A small air cylinder is held in a machine panel by its threaded nose. This part draws the cylinder's mounting face against the back of the panel.

Requirements, measured forward from the mounting face:
- Nose: 3/8-24 UNF, ending at 8.0 mm, with a 0.7 mm chamfer. The thread starts at 1.5 mm; behind it is a plain collar.
- Panel: 1.5 to 5 mm thick, with a 9.6 mm hole. The part must tighten at both extremes and not stand beyond the nose.
- Load: 75 N pulling the nose back through the panel at each return stroke.
- Room: 20 mm diameter around the nose.
- Tightened with an ordinary spanner, either way round.
- Indoor air, handled with bare hands.
- Quantity: 5,000 a year.

With a 5 mm panel only 8 − 5 = 3 mm of nose is left, so the nut is 3.0 mm thick. With a 1.5 mm panel it just reaches the end of the thread.

Hexagon bar of 9/16 inch, 14.3 mm across flats, gives the spanner faces without milling and measures 16.5 mm across corners, inside the 20 mm allowed. Brass C360 drills, taps and parts quickly on a bar lathe, and nickel plating protects it from handling.

Both faces are alike, so it can't be fitted wrong way round. Each has a 20° outer chamfer that leaves a 14.0 mm bearing circle, and a 9.9 mm countersink that starts the thread. The ring between them lies wholly outside the 9.6 mm hole and spreads the 75 N over the panel.

The model, in build123d:

```python
"""Mounting nut.

The thread's axis is X. x = 0 is one face of the nut itself, not the cylinder's mounting face.
"""

from math import cos, radians, tan
from build123d import *

INCH = 25.4
NOSE_D = 3 / 8 * INCH
NUT_AF, NUT_T, NUT_MOUTH_D = 9 / 16 * INCH, 3.0, 9.9
NUT_FACE_D, NUT_CHAMFER_ANGLE = 14.0, 20
NUT_CORNER_R = NUT_AF / 2 / cos(radians(30))


def half_section(*corners):
    """Half the section of a round piece, from its corners as (x, diameter)."""
    with BuildSketch(mode=Mode.PRIVATE) as half:
        with BuildLine():
            Polyline(*[(x, d / 2) for x, d in corners], close=True)
        make_face()
    return half.sketch


sink = (NUT_MOUTH_D - NOSE_D) / 2
drop = NUT_AF / 4 * tan(radians(NUT_CHAMFER_ANGLE))
with BuildPart() as nut:
    with BuildSketch(Plane.YZ):
        RegularPolygon(NUT_CORNER_R, 6)
    extrude(amount=NUT_T)
    # Thread, and the chamfers of both faces
    revolve(half_section(
        (0, NUT_MOUTH_D), (sink, NOSE_D), (NUT_T - sink, NOSE_D), (NUT_T, NUT_MOUTH_D), (NUT_T, NUT_FACE_D),
        (NUT_T - drop, NUT_FACE_D + NUT_AF / 2), (drop, NUT_FACE_D + NUT_AF / 2), (0, NUT_FACE_D)), Axis.X, mode=Mode.INTERSECT)

result = nut.part
```
